If a forklift's forks settle on an obstacle while the ram goes down, its lift chains go slack. This part keeps a slack chain in its sheave.

- The sheave turns on a shaft at z = 0. It is 126 in diameter over its rims and 90 at the groove's root, and stands at x = 72 to 116.
- The chain is 14 thick.
- A steel crosshead carries the shaft. Its flat side face at x = 40 is at least 80 wide up to z = 78, and the guard is attached there.
- A slack chain may push up with 100 N, at x = 94.
- There are two sheaves per truck, so 400 guards a year.

To escape, the chain must climb from the root at 45 mm radius over the rim at 63, which is 18 mm. I place the guard's underside at 72, where a 14 mm chain on the root has 13 mm of room, so it can't get out over the top of the sheave. A plain flat bar over the sheave is all this takes.

It is 90 mm long, from the crosshead's face to 14 mm past the sheave, so the chain can't slip round its end. It is 52 wide, well within the face it is welded to. At 6 mm thick, 100 N acting 54 mm out gives 17 MPa, little for S235. The part is a laser-cut rectangle with no holes or bends, and one end is the weld edge.

The part in build123d (millimetres):

```python
"""Chain guard. Here x = 0 is the crosshead's side face, and z = 0 is the guard's underside, 72 above the shaft's axis."""

from build123d import *

SHEAVE_X = 72
SHEAVE_W = 44
HEAD_W = 80
CUT = Mode.SUBTRACT


def outline(points, mode=Mode.ADD):
    """A polygon in the open sketch; a third number rounds that corner."""
    face = Face(Wire.make_polygon([p[:2] for p in points]))
    for p in points:
        if len(p) == 3:
            face = face.fillet_2d(p[2], [face.vertices().sort_by_distance((*p[:2], 0))[0]])
    add(face if face.normal_at().Z > 0 else -face, mode=mode)


def window(x0, x1, y0, y1, r=0, mode=CUT):
    outline([(x, y, r) if r else (x, y) for x, y in ((x0, y0), (x1, y0), (x1, y1), (x0, y1))], mode)


with BuildPart() as p:
    with BuildSketch():
        window(0, SHEAVE_X + SHEAVE_W + 14 - HEAD_W / 2, -26, 26, 0, Mode.ADD)
    extrude(amount=6)

result = p.part
```
